In a floor cleaning robot, dusty air leaves a sweeping head that moves up and down, and enters a fixed duct in the chassis. This pipe bridges the two. Heights are from its seat in the head.

- Seat: a socket of 32.1 mm bore, 15 mm deep. The passage below it has a 29 mm bore.
- Chassis: a 33 mm hole from 77 to 80 mm.
- Seal: an O-ring 32 × 2.5 mm, held between 80 and 83 mm.
- Duct: a ledge inside it at 137 mm.
- Travel of the head: 12 mm down and 30 mm up from this position. The seal must hold throughout.
- Suction up to 15 kPa, with grit in the air.
- At assembly the O-ring is pushed down over the pipe's upper end.
- Needed: 1,500 a year.

Travel sets the length. With the head 12 mm down, the pipe must still fill the seal, so its full diameter has to reach above 83 + 12 = 95 mm. With the head 30 mm up it must stay below the ledge, so it may be no longer than 137 - 30 = 107 mm. I make it 105 mm, with full diameter up to 102.5 mm.

The O-ring rubs on the outside, in dust. Stainless steel tube 304 keeps a smooth surface there without a coating that could wear off. The outside is 32 mm to suit the ring. A 1.5 mm wall gives a 29 mm bore, flush with the passage below, so litter finds no step to catch on.

The tube is sawn to length and bonded into the socket. Its upper end is turned down by 0.8 mm on the radius over 2.5 mm, so that it opens the O-ring instead of cutting it.

The model, in build123d:

```python
"""Dry stub."""

from build123d import *

THROAT_SEAT = 103
DUCT_D = 32
STUB_TOP = 208


def turned(*profile, mode=Mode.ADD):
    """Revolves (radius, height) points about z."""
    with BuildSketch(Plane.XZ) as section:
        Polygon(*profile, align=None)
    return revolve(section.sketch, Axis.Z, mode=mode)


STUB_WALL, STUB_TIP = 1.5, [(DUCT_D / 2 - 0.8, 0), (DUCT_D / 2, -2.5)]  # the tip leads into the O-ring
DRY_STUB = STUB_TOP - THROAT_SEAT
length = DRY_STUB

r = DUCT_D / 2
with BuildPart() as piece:
    turned((r - STUB_WALL, 0), (r, 0), *[(u, length + z) for u, z in STUB_TIP[::-1]], (r - STUB_WALL, length))

result = piece.part
```
